The chassis inside a desk robot carries screen plate, main board and speaker unit, and slides into a metal tube from the front. Datum: centre of its front face, y up, z rearward.

- Tube: recess 68.8x63.8, seat at z 1.8; behind it 66x61, with ribs 1.5 high, and 3 high at the sides at y -17. A round screw port, radius 2.3, runs along (7, -28.2).
- Front plate: holes 2 across, 1.2 deep, at (±27, 13), behind 0.2 tape.
- Rear cover: M2 inserts, 3x4, at (±28, ±25.5), ending at z 35.8; 125 N each.
- Board: 48 wide, underside y -20.9; 2.2 screws at x ±19.5, z 8.6 and 30.6; 1.8 locating holes at x -19.5, z 24.6 and x 19.5, z 14.6.
- Speaker unit: seat z 35.8, screws (±28, 0), slots 1.6x4.4 at (±28, 13).
- Screen flex, 9.5 wide, passes at y -19; foam ring 30x0.5 lies flush in front.
- 1,500 yearly.

So many seats and pins in one piece, 1,500 times a year, suit injection moulding in PC-ABS.

A flange 1.8 mm thick bears on the tube's seat, with 0.3 mm free round it. Six posts run back from it, tied by a web on each side. They are 7 mm across at the root and cored from the front at 4.4, which leaves an even wall of about 1.3 mm instead of thick plastic that would sink.

The board stands on bosses above a shelf. The shelf arches over the screw port with 0.6 mm of clearance. These bosses lie across the mould's main draw, so a slide from above forms them. The front wall is 0.6 mm thicker at the shelf than at the top, which is the draft for that slide.

Pins of 1.5 mm locate the board, pins of 1.7 mm the front plate, and two tenons the speaker unit. Screws then only have to clamp. A slot of 12 x 3.6 mm passes the flex.

CAD program (CadQuery, mm):

```python
"""Carrier. Front wall, six hollow posts tied by two webs, and the board's shelf."""

import math
import cadquery as cq

WIDTH = 70
HEIGHT = 65
CORNER = 9
RIM = 0.6
WALL = 2
EARTH_X = 7
EARTH_W = 4.6
LEAD = 0.3
DEEP_DRAFT, DRAFT = 0.6, 1.5  # degrees on deep and on short moulded faces
PLATE_T, TAPE_T, LENS_T = 2, 0.2, 1
PANEL_T = 0.9
PANEL_PLAY = 0.4
DOWEL_D, DOWEL_PLAY, DOWEL_HOLE_DEPTH = 2, 0.3, 1.2  # pins that locate the front plate
DOWELS = [(-27, 13), (27, 13)]
CUSHION_D = 30
CUSHION_T = 0.5
CUSHION_PLAY = 0.3  # it stands clear, so the lens tape bears only the screen's weight, 0.2 kPa
FLANGE_T, FLANGE_PLAY, ROOT_R = 1.8, 0.3, 0.5
POST_X, POST_Y, POST_END = 28, 25.5, 38  # case screws on 56 x 51; POST_END, where the posts end, and BOARD_MID count from the robot's front face, 2.2 ahead of the carrier's
POST_D, POST_BORE, WEB_T = 7, 4.4, 2  # at their roots
INSERT_D = 3
INSERT_HOLE_DEPTH = 5.5
BOSS_D = 4.8
BOSS_H = 6
PILOT_D = 1.75
SHELF_Y, RAIL_T, ARCH_PLAY = -27.3, 1.4, 0.6  # board shelf, which arches over the sleeve's screw port
RAMP_W, RAMP_TOP, RAMP_DRAFT = 46, 29, 0.5  # drafted field of the wall, as wide as a side core with 1.1 of steel beside the bosses
PEG_D = 1.5
PEG_POST_D = 2.8
PEG_PROUD = 0.4
TENON_W = 4
TENON_T = 1.2
TENON_Y = 13
SLOT_W, SLOT_H, SLOT_Y = 12, 3.6, -18.4  # way for the flex
BOARD_T = 1.2
BOARD_MID = 24.8
BOARD_TOP = -19.7
BOARD_SCREW_X, BOARD_SCREW_FRONT, BOARD_SCREW_REAR = 19.5, -14, 8
BOARD_PEGS = [(-BOARD_SCREW_X, 2), (BOARD_SCREW_X, -8)]
BOX_T = 1.6
BOX_R = 1
CARRIER_Z = PLATE_T + TAPE_T
POST_TOP = POST_END - CARRIER_Z
FLOOR_Y = WALL - HEIGHT / 2
EARTH_Y = FLOOR_Y + EARTH_W / 2
ARCH_R = EARTH_W / 2 + ARCH_PLAY
PANEL_BACK = LENS_T + PANEL_T
CUSHION_FLOOR = PANEL_BACK + CUSHION_PLAY + CUSHION_T
BOARD_SEAT = BOARD_TOP - BOARD_T
CORNER_POSTS = [(sx * POST_X, sy * POST_Y) for sx in (-1, 1) for sy in (-1, 1)]
SIDE_POSTS = [(sx * POST_X, 0) for sx in (-1, 1)]
BOARD_SCREWS = [(sx * BOARD_SCREW_X, along) for sx in (-1, 1) for along in (BOARD_SCREW_FRONT, BOARD_SCREW_REAR)]


def outline(inset):
    """Width, height and corner radius of the body's outline, so far inside it."""
    return WIDTH - 2 * inset, HEIGHT - 2 * inset, CORNER - inset


def rounded_rect(width, height, radius):
    """A rectangle with rounded corners."""
    return cq.Sketch().rect(width, height).vertices().fillet(radius)


def level(y):
    """The level plane at that height, facing up; its own y runs toward the front."""
    return cq.Plane(origin=(0, y, 0), xDir=(1, 0, 0), normal=(0, 1, 0))


def roots(part, z):
    """The edges where bosses, ribs and walls rise from the flat at z."""
    flats = [f for f in part.faces("|Z").vals() if abs(f.Center().z - z) < 1e-6]
    return [e for f in flats for w in f.innerWires() for e in w.Edges()]


def cored_hole(d, depth):
    """The room of a moulded hole that runs down from z = 0, with its draft and lead-in."""
    slope = math.tan(math.radians(DEEP_DRAFT))
    return (
        cq.Workplane("XZ")
        .polyline([(0, 0), (0, -depth), (d / 2 - (depth - LEAD) * slope, -depth), (d / 2, -LEAD), (d / 2 + LEAD, 0)])
        .close()
        .revolve(360, (0, 0, 0), (0, 1, 0))
        .val()
    )


def on_shelf(x, along):
    """A place on the main board, in the carrier's level planes."""
    return x, CARRIER_Z - BOARD_MID - along


def board_pilots():
    """The four holes for the board's screws, through bosses and shelf."""
    hole = cored_hole(PILOT_D, BOARD_SEAT - SHELF_Y + WEB_T / 2)
    return cq.Workplane(level(BOARD_SEAT)).pushPoints([on_shelf(*p) for p in BOARD_SCREWS]).eachpoint(hole, True)


def ramp_field(top):
    """Outline of the side core that forms the board's bosses; it widens from the shelf up to top."""
    half, flare = RAMP_W / 2, (top - SHELF_Y) * math.tan(math.radians(RAMP_DRAFT))
    return (
        cq.Workplane("XY")
        .polyline([(-half, SHELF_Y), (half, SHELF_Y), (half + flare, top), (-half - flare, top)])
        .close()
    )


def carrier_ramp():
    """The wall above the shelf thins toward the top, as draft for that side core."""
    rise = (RAMP_TOP - SHELF_Y) * math.tan(math.radians(DEEP_DRAFT))
    return (
        cq.Workplane("YZ")
        .polyline([(SHELF_Y, FLANGE_T), (RAMP_TOP, FLANGE_T), (SHELF_Y, FLANGE_T + rise)])
        .close()
        .extrude(POST_X, both=True)
        .intersect(ramp_field(RAMP_TOP).extrude(POST_TOP))
    )


back = cq.Plane.XY(origin=(0, 0, FLANGE_T))
top = cq.Plane.XY(origin=(0, 0, POST_TOP))
box_pilot, insert_hole = cored_hole(PILOT_D, BOSS_H + BOX_T), cored_hole(INSERT_D, INSERT_HOLE_DEPTH)

# flange
carrier = (
    cq.Workplane("XY")
    .placeSketch(rounded_rect(*outline(RIM + FLANGE_PLAY)))
    .extrude(FLANGE_T, taper=DRAFT)
    .faces(">Z")
    .edges()
    .chamfer(LEAD)
)

# corner posts
carrier = carrier.union(
    cq.Workplane(back).pushPoints(CORNER_POSTS).circle(POST_D / 2).extrude(POST_TOP - FLANGE_T, taper=DEEP_DRAFT)
)
# side posts
carrier = carrier.union(
    cq.Workplane(back).pushPoints(SIDE_POSTS).circle(POST_D / 2).extrude(POST_TOP - FLANGE_T - BOSS_H, taper=DEEP_DRAFT)
)
# their screw bosses
carrier = carrier.union(
    cq.Workplane("XY", origin=(0, 0, POST_TOP - BOSS_H))
    .pushPoints(SIDE_POSTS)
    .circle(BOSS_D / 2)
    .extrude(BOSS_H, taper=DEEP_DRAFT)
)
# webs
carrier = carrier.union(
    cq.Workplane(back).pushPoints(SIDE_POSTS).rect(WEB_T, 2 * POST_Y).extrude(POST_TOP - FLANGE_T, taper=DEEP_DRAFT)
)
# shelf
carrier = carrier.union(
    cq.Workplane(back)
    .center(0, SHELF_Y)
    .rect(2 * POST_X - WEB_T, WEB_T)
    .extrude(POST_TOP - FLANGE_T, taper=DEEP_DRAFT)
)
# its arch
half_chord = math.sqrt((ARCH_R + WEB_T) ** 2 - (SHELF_Y - EARTH_Y) ** 2)
carrier = carrier.union(
    cq.Workplane(back)
    .moveTo(EARTH_X + half_chord, SHELF_Y)
    .threePointArc((EARTH_X, EARTH_Y + ARCH_R + WEB_T), (EARTH_X - half_chord, SHELF_Y))
    .close()
    .extrude(POST_TOP - FLANGE_T, taper=DEEP_DRAFT)
)
carrier = carrier.newObject(roots(carrier, FLANGE_T)).fillet(ROOT_R)
carrier = carrier.union(carrier_ramp())
carrier = carrier.cut(
    cq.Workplane(back).pushPoints([(EARTH_X, EARTH_Y)]).circle(ARCH_R).extrude(POST_TOP, taper=-DEEP_DRAFT)
)

# bosses and rails under the board
carrier = carrier.union(
    cq.Workplane(level(SHELF_Y))
    .pushPoints([on_shelf(*p) for p in BOARD_SCREWS])
    .circle(BOSS_D / 2)
    .pushPoints([on_shelf(*p) for p in BOARD_PEGS])
    .circle(PEG_POST_D / 2)
    .extrude(BOARD_SEAT - SHELF_Y, taper=DEEP_DRAFT)
)
carrier = carrier.union(
    cq.Workplane(level(SHELF_Y))
    .pushPoints([on_shelf(sx * BOARD_SCREW_X, (BOARD_SCREW_FRONT + BOARD_SCREW_REAR) / 2) for sx in (-1, 1)])
    .rect(RAIL_T, BOARD_SCREW_REAR - BOARD_SCREW_FRONT)
    .extrude(BOARD_SEAT - SHELF_Y, taper=DEEP_DRAFT)
)
carrier = carrier.union(
    cq.Workplane(level(BOARD_SEAT))
    .pushPoints([on_shelf(*p) for p in BOARD_PEGS])
    .circle(PEG_D / 2)
    .extrude(BOARD_T + PEG_PROUD)
    .faces(">Y")
    .edges()
    .chamfer(LEAD)
)
carrier = carrier.cut(board_pilots())

# tenons for the speaker box
carrier = carrier.union(
    cq.Workplane(top)
    .pushPoints([(x, TENON_Y) for x, _ in SIDE_POSTS])
    .rect(TENON_T, TENON_W)
    .extrude(BOX_T)
    .faces(">Z")
    .edges()
    .chamfer(LEAD)
)
# pins for the front plate
carrier = carrier.union(
    cq.Workplane("XY")
    .pushPoints(DOWELS)
    .circle((DOWEL_D - DOWEL_PLAY) / 2)
    .extrude(-(TAPE_T + DOWEL_HOLE_DEPTH - LEAD))
    .faces("<Z")
    .edges()
    .chamfer(LEAD)
)

# posts cored from the front
for posts, cap in ((CORNER_POSTS, INSERT_HOLE_DEPTH), (SIDE_POSTS, BOSS_H + BOX_T)):
    carrier = carrier.cut(
        cq.Workplane("XY").pushPoints(posts).circle(POST_BORE / 2).extrude(POST_TOP - cap, taper=DEEP_DRAFT)
    )
carrier = carrier.cut(cq.Workplane(top).pushPoints(CORNER_POSTS).eachpoint(insert_hole, True))
carrier = carrier.cut(cq.Workplane(top).pushPoints(SIDE_POSTS).eachpoint(box_pilot, True))

# pocket for the cushion
carrier = carrier.cut(
    cq.Workplane("XY").circle(CUSHION_D / 2 + PANEL_PLAY).extrude(CUSHION_FLOOR - CARRIER_Z, taper=DRAFT)
)
# slot for the flex
carrier = carrier.cut(
    cq.Workplane("XY", origin=(0, SLOT_Y, 0))
    .placeSketch(rounded_rect(SLOT_W, SLOT_H, BOX_R))
    .extrude(2 * FLANGE_T, taper=DRAFT)
)

result = carrier
```
